Across the tail of a climbing crawler, a level plate joins two upright side plates, 270 mm apart inside, to a castor. Measured in mm from the castor's axis, across/rearward, it meets M6 screws through the side plates at -104, -40 and 24 rearward; the castor's four M8 screws at ±40/±30; M8 studs of two magnet packs at ±124/-85 and ±124/-15; two pressed jack nuts of 16 mm at ±112/57; and two pressed eye linings of 20 mm, flange 28, at ±76/72. The castor's wheel swivels 38 mm off its axis and pushes up with 2.8 kN at most, each pack pulls down with 0.85 kN, each jack lifts with 1.5 kN, and a fall line may pull one eye rearward with 4.7 kN; build 100 a year for outdoor use.

The castor's push bends the plate between the side plates, most when the wheel stands 38 mm to one side. The nearer side plate then takes 2.8 × 173 / 270 = 1.79 kN, 95 mm from the row of castor screws: 170 N·m. There, 96 mm of plate less two 8 mm holes leaves 80 mm. At 10 mm thick the stress is 170,000 / (80 × 10² / 6) = 128 MPa. The windows, which reach in to 71 mm from the side, leave only 48 mm, the lugs not counted: 1,790 × 71 / (48 × 10² / 6) = 159 MPa, against about 270 MPa yield for 6061-T6.

Ten millimetres also leaves room for M6 threads in the edges, 15 mm deep.

Each eye sits in a lug of 24 mm radius that points along the pull. Beside the 20 mm seat 28 mm remain, so a fall causes 4,700 / 280 = 17 MPa. The lug roots are rounded to 6 mm.

Two legs, 22 mm wide, reach forward to the front studs and side screws, which saves a full-width plate. Windows of 44 × 48 mm take out more weight. The profile is laser-cut, and a jig then guides the holes in face and edges.

CAD program (build123d, mm):

```python
"""Castor plate."""

from collections import namedtuple
from build123d import *

SIDES = (1, -1)  # right (+x), left
UP = (Align.CENTER, Align.CENTER, Align.MIN)
PITCH = {3: 0.5, 4: 0.7, 5: 0.8, 6: 1, 8: 1.25, 12: 1.75}  # ISO coarse threads
CLEAR = {3: 3.4, 4: 4.5, 5: 5.5, 6: 6.6, 8: 9, 12: 13}  # ISO 273 clearance holes
LEAD_IN = 0.5
Holes = namedtuple("Holes", "kind d depth points way blind pitch sunk")


def holes(kind, d, depth, points, way=(0, 0, -1), blind=False, pitch=None, sunk=0):
    """Like holes: "drill", "ream" or "tap", from each point along way; sunk says how many of their ends have a lead-in."""
    return Holes(kind, d, depth, [tuple(p) for p in points], tuple(way), blind, pitch or PITCH.get(d), sunk)


def through(kind, d, thickness, points, pitch=None):
    """Like holes through a plate that lies on z = 0; a reamed one has a lead-in at both faces."""
    return holes(kind, d, thickness, [(x, y, thickness) for x, y in points], pitch=pitch, sunk=2 * (kind == "ream"))


def lead_ins(group):
    """The middle of each countersunk end, and the way into it."""
    way = Vector(group.way)
    return [end for p in group.points for end in [(Vector(p), way), (Vector(p) + way * group.depth, -way)][:group.sunk]]


def drill(groups):
    """Cuts hole groups out of the part that is being built; a blind thread has three pitches of core hole under it."""
    for group in groups:
        with Locations(*[Plane(p, z_dir=group.way) for p in group.points]):
            Cylinder(group.d / 2, group.depth, align=UP, mode=Mode.SUBTRACT)
            if group.kind == "tap" and group.blind:
                Cylinder((group.d - group.pitch) / 2, group.depth + 3 * group.pitch, align=UP, mode=Mode.SUBTRACT)
        for point, way in lead_ins(group):
            with Locations(Plane(point, z_dir=way)):
                Cone(group.d / 2 + LEAD_IN, group.d / 2, LEAD_IN, align=UP, mode=Mode.SUBTRACT)


def grid(across, along, centre=(0, 0)):
    return [(centre[0] + i * across / 2, centre[1] + j * along / 2) for i in SIDES for j in SIDES]


def both(half):
    """A symmetric outline from its +x half."""
    return [*half, *[(-c[0], *c[1:]) for c in reversed(half)]]


def outline(corners):
    """A polygon of (x, y) or (x, y, radius) corners."""
    points = [c[:2] for c in corners]
    turn = sum(a[0] * b[1] - b[0] * a[1] for a, b in zip(points, points[1:] + points[:1]))
    with BuildSketch() as sketch:
        Polygon(*points[:: 1 if turn > 0 else -1], align=None)
        for x, y, *radius in corners:
            if radius:
                fillet(sketch.vertices().sort_by_distance((x, y, 0))[0], radius[0])
    return sketch.sketch


FRAME_X = 135
CASTOR_H = 128
CASTOR_Y, CASTOR_PLATE_W, CASTOR_PLATE_T, CASTOR_LEG_W, CASTOR_LEG_Y = 290, 96, 10, 22, 176
CASTOR_PLATE_SCREWS = [(y, CASTOR_H + CASTOR_PLATE_T / 2) for y in (186, 250, 314)]
JACK_SEAT = 16
REAR_JACKS = [(s * 112, 57) for s in SIDES]
CASTOR_BOLTS = grid(80, 60)  # top plate of a 100 mm castor
EYES = [(s * 76, 72) for s in SIDES]
EYE_LUG_R = 24
EYE_SEAT = 20
TAIL_STUD_X, TAIL_Y, TAIL_STUD_PITCH = 124, 240, 70  # the tail's magnet packs hang here
TAIL_STUDS = grid(2 * TAIL_STUD_X, TAIL_STUD_PITCH, (0, TAIL_Y))
CASTOR_PLATE_HOLES = [
    through("tap", 8, CASTOR_PLATE_T, CASTOR_BOLTS),
    through("drill", CLEAR[8], CASTOR_PLATE_T, [(x, y - CASTOR_Y) for x, y in TAIL_STUDS]),
    through("ream", JACK_SEAT, CASTOR_PLATE_T, REAR_JACKS),
    through("ream", EYE_SEAT, CASTOR_PLATE_T, EYES),
    *[holes("tap", 6, 15, [(s * FRAME_X, y - CASTOR_Y, CASTOR_PLATE_T / 2) for y, _ in CASTOR_PLATE_SCREWS], (-s, 0, 0), blind=True) for s in SIDES],
]

with BuildPart() as plate:
    with BuildSketch() as plan:
        tip, root, inner = CASTOR_LEG_Y - CASTOR_Y, -CASTOR_PLATE_W / 2, FRAME_X - CASTOR_LEG_W
        eye_x, eye_y = EYES[0]
        add(outline(both([(eye_x, -root), (eye_x, eye_y), (FRAME_X, eye_y, 16), (FRAME_X, tip, 3), (inner, tip, 3), (inner, root, 10)])))
        with Locations(*[(x, y - EYE_LUG_R) for x, y in EYES]):
            SlotOverall(4 * EYE_LUG_R, 2 * EYE_LUG_R, rotation=90)
        fillet([plan.vertices().sort_by_distance((s * x, y, 0))[0] for s in SIDES for x, y in ((eye_x - EYE_LUG_R, -root), (eye_x + EYE_LUG_R, eye_y))], 6)
        with Locations(*[(s * 86, -4) for s in SIDES]):
            RectangleRounded(44, 48, 8, mode=Mode.SUBTRACT)
    extrude(amount=CASTOR_PLATE_T)
    drill(CASTOR_PLATE_HOLES)

result = plate.part
```
